One air supply has to reach four fingers of a rehabilitation glove. Your piece is the front half of the small chamber that splits it; a 1.2 mm thick ABS lid with the supply closes the rear, and is drawn to suit your rim.

Datum: the middle of the joint with the lid. Four polyurethane tubes, 5 mm outside and 3 mm inside, lead straight forward from x = +/-8.3 and +/-24.9 mm, at mid-height. They are pushed on by hand and must stay on without clamps.

The housing cradles a block 8.5 mm high and, with the lid, up to 7.2 mm long; sideways there are 64 mm. In front of the middle a screw boss stands 9 mm ahead.

Working pressure runs from -50 to +80 kPa; proof pressure is 125 kPa. It must be airtight for life and is never opened. Yearly need: 20,000.

The chamber is never opened, so it can be welded shut, with no seal or screws. I mould it in ABS, the lid's material, for ultrasonic welding.

It is a flat-sided cup with round ends, 56 x 8.5 mm and 5.8 mm deep, which makes 7 mm with the lid. The 56 mm reach just past the outer tubes. Walls are 1.2 mm all round. At proof pressure the long front wall spans 6.1 mm and sees 0.125 x 6.1^2 / (2 x 1.2^2) = 1.6 MPa, which is low for ABS.

Four barbs are moulded on, each 5.5 mm long. Their stems are 3.4 mm and their crests 3.8 mm, so a 3 mm tube is stretched by 0.8 mm and grips by itself. The bore is 1.4 mm at the tip, which leaves about 1 mm of wall in the stem, and widens inward so that its pin draws out. Inside and outside have 1 degree of draft from the open rim.

CAD program (build123d, mm):

```python
"""Distributor. The air chamber with its four forward outlets; z runs toward the fingers from the lid's outer face, so the joint with the lid lies at z = 1.2."""

from collections import namedtuple
from functools import cache
from build123d import *

DRAFT = 1
PIN_TAPER = 0.01
INNER_ROUND = 0.6
SPREAD = 10
LONG, SHORT, BENT, THUMB = (0, 0, 0), (0, 0), (SPREAD, SPREAD), (-SPREAD, -SPREAD)
THUMB_ROLL = 18
Digit = namedtuple("Digit", "inlet lean bellows stall sleeve joints")  # the glove's data on each digit; this part takes only the fingers' names and order from it
CHAIN_Z = -0.6
DIGITS = {
    "thumb": Digit((-55, 61.5, -20), 0.5, (THUMB, LONG), (THUMB_ROLL, -18.5), 2, (1.75, 3.4)),
    "index": Digit((-29.5, 82, CHAIN_Z), -4.5, (LONG, SHORT, SHORT), (15, -4.5), 2, (2.4, 4.4, 5.6)),
    "middle": Digit((-12.5, 89.5, CHAIN_Z), 5.5, (LONG, SHORT, SHORT), (3, 6), 2, (2.4, 4.4, 5.6)),
    "ring": Digit((7.5, 78, CHAIN_Z), 6.5, (LONG, BENT, SHORT), (0, 21), 2, (2.4, 4.4, 5.6)),
    "little": Digit((26.5, 71.5, -1), 6, (SHORT, BENT, BENT), (5, 30), 1, (1.6, 3.6, 4.6)),
}
FINGERS = list(DIGITS)[1:]
TUBE_BORE = 3
BARB_L, BARB_CONE, BARB_STEM, BARB_CREST, BARB_WALL = 5.5, 2.5, 0.4, 0.8, 1  # stem and crest over the tube's bore
VALVE_PITCH = 16.6
INLET_X = 23
CHAMBER_L = 7
CHAMBER_W = 56
CHAMBER_H = 8.5
CHAMBER_WALL = 1.2
OUTLETS = [(k - 1.5) * VALVE_PITCH for k in range(4)]


def turned(points):
    """A solid of revolution about z from (radius, z) points."""
    with BuildPart() as solid:
        with BuildSketch(Plane.XZ):
            Polygon(*points, align=None)
        revolve(axis=Axis.Z)
    return solid.part


@cache
def barb(bore=TUBE_BORE):
    """A hose tail along z, with a root that sinks into what carries it."""
    stem, crest = (bore + BARB_STEM) / 2, (bore + BARB_CREST) / 2
    return turned([(0, -0.5), (stem, -0.5), (stem, BARB_L - BARB_CONE), (crest, BARB_L - BARB_CONE), (stem - 0.05, BARB_L), (0, BARB_L)])


def barb_bore(bore=TUBE_BORE):
    return bore + BARB_STEM - 2 * BARB_WALL


def barb_passage(deep, bore=TUBE_BORE):
    """The way through a moulded barb, widening from its tip to deep under its root."""
    tip = barb_bore(bore) / 2
    return turned([(0, -deep), (tip + PIN_TAPER * (deep + BARB_L), -deep), (tip, BARB_L), (0, BARB_L)])


def aim(at, way):
    """A frame whose z points along way, as a barb does."""
    return Location(Plane(at, z_dir=way))


FEED_BARBS = {finger: Pos(x, 0, CHAMBER_L) for finger, x in zip(FINGERS, OUTLETS)} | {"thumb": aim((-INLET_X, 0, 0), (0, 0, -1))}

with BuildPart() as chamber:
    with BuildSketch(Plane.XY.offset(CHAMBER_WALL)):
        SlotOverall(CHAMBER_W, CHAMBER_H)
    extrude(amount=CHAMBER_L - CHAMBER_WALL, taper=DRAFT)
    with BuildSketch(Plane.XY.offset(CHAMBER_WALL)):
        SlotOverall(CHAMBER_W - 2 * CHAMBER_WALL, CHAMBER_H - 2 * CHAMBER_WALL)
    extrude(amount=CHAMBER_L - 2 * CHAMBER_WALL, taper=DRAFT, mode=Mode.SUBTRACT)
    fillet(chamber.edges().group_by(Axis.Z)[-2], INNER_ROUND)
    with Locations(*(FEED_BARBS[finger] for finger in FINGERS)):
        add(barb())
        add(barb_passage(2 * CHAMBER_WALL), mode=Mode.SUBTRACT)

result = chamber.part
```
